A robot lifts warm plastic mouldings out of their mould by suction. Design the cup that touches them.

1. Hold 5 N at -60 kPa on a flat spot 18 mm across.
2. The spot may be at 120 °C, soft and slightly tilted. The cup should yield about 4 mm by itself.
3. It is pushed by hand onto a brass nipple, 8 mm across and 3 mm long. Above that is a bead of 9.4 mm, 3 mm long, tapering to 7 mm. Air passes through a 3 mm hole in the middle.
4. It must seal on the nipple without a clamp and stay on under the 5 N.
5. The lip's sealing edge is 22 mm above the nipple's foot.
6. The maker cuts its own moulds; 1,200 cups a year.

5 N at 60 kPa needs 83 mm², a circle of 10.3 mm. A 15 mm lip covers that and stays on the spot. It is dished 1.8 mm and thins toward its edge, so it settles on a tilted face.

Silicone of 50 Shore A stands the heat and is soft on the moulding. Two folds at 4.8 mm pitch give the yield. Their roots have walls of about 1.3 mm, and every fold is rounded by 0.5.

The neck is thick, up to 14.6 mm outside. Its 7.2 mm bore is stretched over the 8 mm nipple and seals by that stretch alone. A 9.4 mm chamber behind it takes the bead.

The cup is pressed between two cavity halves around a core. The core's folds are about 11 mm across and must pass throats of 7.2 to 7.5, so the rubber stretches by about half as it is stripped off, which silicone allows.

The model, in CadQuery:

```python
"""Suction cup."""

import cadquery as cq

LEAD = 0.5  # lead-in of the cup's bore
NIPPLE_D = 8
NIPPLE_L = 3
BEAD_D = 9.4
CUP_D, CUP_H, CUP_THROAT, CUP_LIP, CUP_DISH = 15, 22, 7.2, 0.4, 1.8
CUP_FOOT_D, CUP_FOOT_H, CUP_NECK_D, CUP_NECK_Z = 13.4, 1.5, 14.6, (3, 7.5)
FOLDS, FOLD_Z, FOLD_PITCH, FOLD_TIP_D, FOLD_ROOT_D, FOLD_R = 2, 9.6, 4.8, 15.4, 9.6, 0.5
FOLD_INSIDE_D, CUP_BORE = 11.4, 0.9 * NIPPLE_D  # the neck seals by being stretched over the nipple


def cup_folds(root, tip):
    """The zigzag of the bellows as (radius, z), from the neck to the root of the lip."""
    return [((tip if k % 2 else root) / 2, FOLD_Z + k * FOLD_PITCH / 2) for k in range(2 * FOLDS + 1)]


neck = [(CUP_FOOT_D / 2, 0), (CUP_FOOT_D / 2, CUP_FOOT_H), *[(CUP_NECK_D / 2, z) for z in CUP_NECK_Z]]
lip = [(CUP_D / 2, CUP_H - CUP_LIP), (CUP_D / 2, CUP_H), (CUP_D / 2 - CUP_LIP, CUP_H), (CUP_THROAT / 2, CUP_H - CUP_DISH)]
seat = [(BEAD_D / 2, CUP_NECK_Z[1]), (BEAD_D / 2, NIPPLE_L), (CUP_BORE / 2, NIPPLE_L), (CUP_BORE / 2, LEAD), (CUP_BORE / 2 + LEAD, 0)]
outline = [*neck, *cup_folds(FOLD_ROOT_D, FOLD_TIP_D), *lip, *reversed(cup_folds(CUP_THROAT, FOLD_INSIDE_D)), *seat]

section = (
    cq.Sketch()
    .polygon([*outline, outline[0]])
    .vertices(cq.selectors.BoxSelector((0, CUP_NECK_Z[1] - 0.1, -1), (CUP_D, CUP_H - 1, 1)))
    .fillet(FOLD_R)
    .reset()
)
cup = cq.Workplane("XZ").placeSketch(section).revolve(360, (0, 0, 0), (0, 1, 0))

result = cup
```
